A flat spiral spring balances a robot's upper arm. Its outer end runs straight down to a steel block on the housing floor, and your part holds it against that block.

Measure heights from the floor. The strip is 30 mm wide and 5 mm thick and ends at 2 mm. The block is 30 mm wide and 46 mm high. Two M8 screws come through block and strip from behind, on the centre line at 13 and 31 mm, and stand 10 mm out of the strip.

At the arm's forward stop the strip bends the clamped joint with 80 N m, and at the rear stop with about 30 N m the other way. The joint must never open, or the spring would fret and crack at its holes. The next coil passes in front, so stay within 15 mm of the strip's face. It runs dry, inside a closed housing. 30 a year.

Holding the joint shut is a matter of length and preload. The bar covers the strip from 2 to 44 mm, so 42 mm are clamped. For the pressure to stay above zero at both ends, the clamping force must be at least 80,000 / (42 / 6) = 11.4 kN. Two M8 screws at about 15 kN each give well over twice that.

The bar is 10 mm thick, and the M8 threads are cut straight into it. That uses all 10 mm of screw, needs no nuts, and leaves 5 mm of the allowed room. At 15 kN the threads see roughly 80 MPa in shear, which S235 stands.

It is as wide as the strip, 30 mm, with 3 mm corner radii. The outline is laser-cut from plate, and the two holes are drilled and tapped in a jig. Tumbling rounds the edges, so that none of them nicks the spring. Zinc plating keeps rust away.

The model, in build123d:

```python
"""Spring clamp."""

from build123d import *

def grid(xs, ys):
    return [(x, y) for x in xs for y in ys]


SPRING_WIDTH = 30
ANCHOR_SIZE = (25, SPRING_WIDTH, 46)
CLAMP_BAR = 10
TAIL_LIFT = 2
TAIL_SCREWS = grid((0,), (13, 31))
FLIP = Rot(180, 0, 0)
UNDER_TOP = (Align.CENTER, Align.CENTER, Align.MAX)


def below(spots, z):
    return [Pos(x, y, z) * FLIP for x, y in spots]


def plain_holes(places, d, depth):
    with Locations(*places):
        Cylinder(d / 2, depth, align=UNDER_TOP, mode=Mode.SUBTRACT)


with BuildPart() as clamp:
    with BuildSketch():
        with Locations((0, TAIL_LIFT)):
            RectangleRounded(SPRING_WIDTH, ANCHOR_SIZE[2] - 2 * TAIL_LIFT, 3, align=(Align.CENTER, Align.MIN))
    extrude(amount=CLAMP_BAR)
    plain_holes(below(TAIL_SCREWS, 0), 8, CLAMP_BAR)

result = clamp.part
```
